Closes a greased gear housing, holds the fast shaft's only bearing and carries a spring brake. Datum: the housing's end face; plus is outward.

- Housing: 84 mm outside, 60 mm bore. Six M4 screws on a 74 mm circle pass through cover and housing.
- Shaft bearing 12 x 24 x 6 mm, from -6 to 0, fitted with the shaft from inside.
- Shaft seal 11 x 22 x 7 mm; its track on the shaft runs from 2.5 to 7.5.
- Brake: its lining, 40 to 60 mm in diameter, rubs directly on the cover at 10.5. Three M4 screws on a 72 mm circle hold it, midway between housing screws.
- Brake torque 4 Nm, at up to 3,000 rpm.
- No grease may reach the lining.
- 600 a year.

Bearing, seal and friction face must be true to one another, so they belong on one turned piece. C45 wears well under a lining. The cover is nickel plated, except on the friction face, which is masked.

The flange fills the 10.5 mm between housing and brake. A 59.9 mm spigot centres it in the bore and carries an O-ring of 1.5 mm cord, squeezed by 23 %.

The bearing enters from inside, stops on a 1 mm step and is held by a circlip. A 34 mm hub reaches inward to make room for that groove. The shaft seal sits beyond the step, behind a lip with a 13 mm opening.

The housing screws' heads lie in counterbores 4.5 mm deep, 0.5 mm below the face. These start at radius 33.25, so the lining, which ends at 30, never crosses them. The brake's three threads go right through the flange, outside the O-ring.

CAD program (FreeCAD, mm):

```python
"""Gear cover. Holds the input shaft; its outer face is the brake's friction face, three M4 on 72, and is masked from the nickel.
Its z runs outward, and the housing's end face, the brief's datum, lies at z = 63.5."""

import math
import FreeCAD as App
import Part
from FreeCAD import Vector

EDGE = 0.5  # chamfer on edges and lead-ins
THREADS = {2: (0.4, 2.4, 3.8, 1.5), 3: (0.5, 3.4, 5.5, 2.5), 4: (0.7, 4.5, 7, 3), 5: (0.8, 5.5, 8.5, 4), 6: (1, 6.6, 10, 5), 8: (1.25, 9, 13, 6)}
B6901 = (12, 24, 6)
BORE_CLIPS = {24: (25.2, 1.2, 1.3), 32: (33, 1.5, 1.6)}
CORD_GROOVE_DEPTH = 1.15
CORD_GROOVE_W = 2
SHAFT_BEARING = 57.5
HOUSING_D, HOUSING_END, COVER_END = 84, 63.5, 74
HOUSING_BORE = 60
PILOT_PLAY = 0.1
COVER_PILOT_START, COVER_GROOVE, COVER_HUB_D, COVER_HUB_START, COVER_LIP_D = 57.5, 59.5, 34, 54.5, 13
SHAFT_SEAL, SHAFT_SEAL_END = (11, 22, 7), 72.5
COVER_PCD = 74
COVER_SCREWS = 6
COVER_SCREW_SEAT = 69.5
COVER_COUNTERBORE = 7.5
BRAKE_PCD = 72
BRAKE_ANGLES = (90, 210, 330)


def polar(r, angle):
    return r * math.cos(math.radians(angle)), r * math.sin(math.radians(angle))


def round_places(r, angles, z=0):
    return [Vector(*polar(r, a), z) for a in angles]


def corners(rows):
    """(diameter, z[, chamfer]) rows as points on the XZ plane, with the chamfers cut."""
    points, out = [Vector(d / 2, 0, z) for d, z, *_ in rows], []
    for k, (p, row) in enumerate(zip(points, rows)):
        out += [p + (q - p).normalize() * row[2] for q in (points[k - 1], points[(k + 1) % len(rows)])] if len(row) > 2 else [p]
    return out


def half_section(rows):
    points = corners(rows)
    return Part.Face(Part.makePolygon(points + [points[0]]))


def ring_section(bore, outside, start, end):
    return half_section([(bore, start), (outside, start), (outside, end), (bore, end)])


def revolve(section):
    return section.revolve(Vector(0, 0, 0), Vector(0, 0, 1), 360)


def tapped(d, thread):
    """A tapped through hole from z = 0 down, with a chamfered mouth."""
    return revolve(half_section([(0, 0), (d + 0.4, 0), (d, -0.2), (d, -thread), (0, -thread)]))


COVER_ANGLES = [k * 360 / COVER_SCREWS for k in range(COVER_SCREWS)]


def cord_groove(bore, at):
    return ring_section(bore - 2 * CORD_GROOVE_DEPTH, bore, at, at + CORD_GROOVE_W)


SHAFT_BEARING_END = SHAFT_BEARING + B6901[2]
GEAR_COVER = [(B6901[1], COVER_HUB_START, EDGE), (COVER_HUB_D, COVER_HUB_START, EDGE), (COVER_HUB_D, COVER_PILOT_START), (HOUSING_BORE - PILOT_PLAY, COVER_PILOT_START, EDGE),
              (HOUSING_BORE - PILOT_PLAY, HOUSING_END), (HOUSING_D, HOUSING_END, EDGE), (HOUSING_D, COVER_END, EDGE), (COVER_LIP_D, COVER_END), (COVER_LIP_D, SHAFT_SEAL_END),
              (SHAFT_SEAL[1], SHAFT_SEAL_END), (SHAFT_SEAL[1], SHAFT_BEARING_END, 0.3), (B6901[1], SHAFT_BEARING_END)]

cover = revolve(half_section(GEAR_COVER))
cover = cover.cut(revolve(cord_groove(HOUSING_BORE, COVER_GROOVE)))
cover = cover.cut(revolve(ring_section(0, BORE_CLIPS[24][0], SHAFT_BEARING - BORE_CLIPS[24][2], SHAFT_BEARING)))
for place in round_places(COVER_PCD / 2, COVER_ANGLES, COVER_END):
    cover = cover.cut(Part.makeCylinder(THREADS[4][1] / 2, COVER_END - HOUSING_END, place, Vector(0, 0, -1)))
    cover = cover.cut(Part.makeCylinder(COVER_COUNTERBORE / 2, COVER_END - COVER_SCREW_SEAT, place, Vector(0, 0, -1)))
for place in round_places(BRAKE_PCD / 2, BRAKE_ANGLES, COVER_END):
    cover = cover.cut(tapped(4, COVER_END - HOUSING_END).translated(place))

result = cover
Part.show(result)
```
